The handle of a drive tray turns on one pin, put in from above and never taken out again.

Heights from the underside of the handle's lower lug:
- zinc lugs of the handle at 0 to 2.5 mm and 20.7 to 23.2 mm;
- plastic knuckles of the tray's front at 2.9 to 8.4 mm and 14.8 to 20.3 mm;
- a torsion spring between the knuckles, with a 3.2 mm bore that shrinks slightly as it winds.

The holes in lugs and knuckles will be made to suit the pin. There is 2 mm of room above the upper lug and below the lower one. The worst pull on the handle puts 310 N across the pin, shared by the two lugs. The handle must turn freely after the pin is secured, and the pin must not work loose. Dry indoor air. 200,000 a year.

Securing the pin is the real question. A rivet set against both lugs would squeeze them onto the knuckles and stiffen the hinge. So I step the pin: 2.5 mm in diameter for most of its length, then a 2 mm tail through the lower lug. The shoulder is to bear on that lug's inner face, and the tail is riveted underneath to a head 3.1 mm wide and 0.7 mm high. Only the lower lug is then clamped.

Two sizes see to that. The shoulder's chamfer is only 0.1 mm, which leaves a flat ring 0.15 mm wide to bear on the lug; a chamfer of 0.25 mm would take up the whole step, and a cone would wedge into the edge of the hole. The underside of the upper head stands at 23.4 mm, 0.2 mm clear of its lug; a head that lay on the lug at 23.2 mm would let riveting pull on both lugs. The lower lug's inner face slopes by its 2° of casting draft, so the ring touches at one side first and may sink into the zinc there by up to 2.3 x tan 2° = 0.08 mm. That still leaves 0.12 mm under the head.

At 2.5 mm the pin passes the spring's 3.2 mm bore with room for winding. Each lug passes on 155 N. In the 2 mm tail that is 155 / 3.14 = 49 MPa of shear, and on a knuckle 155 / (2.5 x 5.5) = 11 MPa, which plastic bears.

Bending asks more of the pin. From the middle of a lug to the middle of its knuckle is 4.4 mm, and 155 x 4.4 = 682 N mm. Over the 1.53 mm³ section modulus of the 2.5 mm shank that is 445 MPa. Soft C10C yields below 300 MPa and would bend, so the wire must be drawn hard, to a tensile strength of at least 600 MPa; it then yields above 500 MPa.

Cold heading from hard-drawn C10C wire forms the 3.4 mm head, 0.8 mm high, and the step without cutting. Nails are headed from wire as hard, and with so little carbon the tail can still be riveted. The tip and shoulder are chamfered to find their holes. Zinc plating, 5 µm, keeps off rust.

CAD program (OpenSCAD, mm):

```openscad
// Pivot pin.

$fn = 96;

PIVOT = [46.5, -2.5];
LEVER_BACK = -8;
LEVER_HALF = 11.6;
CAST_DRAFT = 2;
LUG_HALF = 8.9;
PIN_D = 2.5;
PIN_TAIL = 2;
PIN_HEAD = 3.4;
PIN_HEAD_H = 0.8;
PIN_SET = [3.1, 0.7];  // diameter, height
PIN_LEAD = 0.1;  // chamfer of the shoulder, which leaves a flat ring to bear on the lower lug
PIN_GAP = 0.2;  // gap between head and upper lug

staked = true;

// Radius and height, from the underside of the lower lug. Tip and shoulder lead in;
// the shoulder bears on that lug and the head stands clear of the upper one,
// so that staking leaves the hinge free.
function pin_profile(staked = true) =
    let (
        top = 2 * LEVER_HALF + PIN_GAP,
        shoulder = LEVER_HALF - LUG_HALF
            - (PIVOT[1] - LEVER_BACK - PIN_D / 2 + PIN_LEAD) * tan(CAST_DRAFT),
        d = PIN_SET[0],
        h = PIN_SET[1],
        tip = -h * pow(d / PIN_TAIL, 2) - 0.15,
        tail = staked
            ? [[0, -h], [d / 2, -h], [d / 2, 0], [PIN_TAIL / 2, 0]]
            : [[0, tip], [PIN_TAIL / 2 - 0.3, tip], [PIN_TAIL / 2, tip + 0.5]]
    )
    concat(tail, [
        [PIN_TAIL / 2, shoulder],
        [PIN_D / 2 - PIN_LEAD, shoulder],
        [PIN_D / 2, shoulder + PIN_LEAD],
        [PIN_D / 2, top],
        [PIN_HEAD / 2, top],
        [PIN_HEAD / 2, top + 0.5],
        [PIN_HEAD / 2 - 0.4, top + PIN_HEAD_H],
        [0, top + PIN_HEAD_H]
    ]);

module pivot_pin(staked = true) {
    rotate_extrude()
        polygon(pin_profile(staked));
}

pivot_pin(staked);
```
